This skin closes one side of a machine's cable column, between two 50 mm square posts that stand 140 mm apart. Measured from the deck and the front post's inner face, the opening is 140 mm wide and 508.5 mm high, up to the underside of a roof tie. A control box stands against the outside and covers everything above 327 mm. Its 1.5 mm back wall sits 0.5 mm off the skin and will get the same opening as the skin. Five cables of 4 to 6 mm pass through, and a fitter has to reach through by hand. The skin is never taken off, and its edges must be tight against flour and wet cloths. The yearly need is 60.

Only 140 mm wide and welded on every side, this sheet is stiff enough without folds, so it stays a flat laser-cut blank of 1.5 mm stainless 304. That saves four bends compared with a lipped panel.

The cables alone would pass through a 30 mm hole. The hand sets the size: I cut 110 x 140 mm with 20 mm corner radii, centred 70 mm across and 422 mm up. That leaves 15 mm of sheet at each side and 16.5 mm at the top, enough to keep the hole clear of the welds. Its lower edge is at 352 mm, so the box covers the whole hole.

The two sheets and their gap add up to 3.5 mm. One edge grommet can grip both, covering the sharp edges and closing the gap. The rounded corners let it follow the edge without kinking.

The part in build123d (millimetres):

```python
"""Column right."""

import math
from functools import cache
from build123d import *

SKIN = 1.5
TUBE = 50
CAB_D = 1100
CAB_TOP = 668
COL_Y, COL_TOP, ROOF_RAIL = 860, 1218, 40
POST_TOP = COL_TOP - SKIN
COL_GAP, COL_H = CAB_D - COL_Y - 2 * TUBE, POST_TOP - ROOF_RAIL - CAB_TOP
BOX_HOLE, HAND_HOLE = (980, 1090), (110, 140, 20)  # from the column into the screen box
CUT = Mode.SUBTRACT


def outline(points):
    """A sketch through corners (x, y) or (x, y, radius)."""
    ends = []
    for before, here, after in zip([points[-1], *points], points, [*points[1:], points[0]]):
        p, r = Vector(*here[:2]), here[2] if len(here) > 2 else 0
        a, b = (Vector(*before[:2]) - p).normalized(), (Vector(*after[:2]) - p).normalized()
        half = math.radians(a.get_angle(b)) / 2
        leg = r / math.tan(half)
        ends.append((p + a * leg, p + (a + b).normalized() * (r / math.sin(half) - r) if r else None, p + b * leg))
    edges = []
    for (start, mid, end), following in zip(ends, [*ends[1:], ends[0]]):
        if mid is not None:
            edges.append(Edge.make_three_point_arc(start, mid, end))
        if (following[0] - end).length > 1e-6:
            edges.append(Edge.make_line(end, following[0]))
    face = Face(Wire(edges))
    return face if face.normal_at().Z > 0 else -face


def oblong(x0, x1, y0, y1, r=0):
    return outline([(x0, y0, r), (x1, y0, r), (x1, y1, r), (x0, y1, r)])


def centred(w, h, r=0, x=0, y=0):
    return oblong(x - w / 2, x + w / 2, y - h / 2, y + h / 2, r)


@cache
def make_column_right():
    with BuildPart() as panel:
        extrude(oblong(0, COL_GAP, 0, COL_H), SKIN)
        extrude(centred(*HAND_HOLE, BOX_HOLE[0] - COL_Y - TUBE, BOX_HOLE[1] - CAB_TOP), SKIN, mode=CUT)
    return panel.part


result = make_column_right()
```
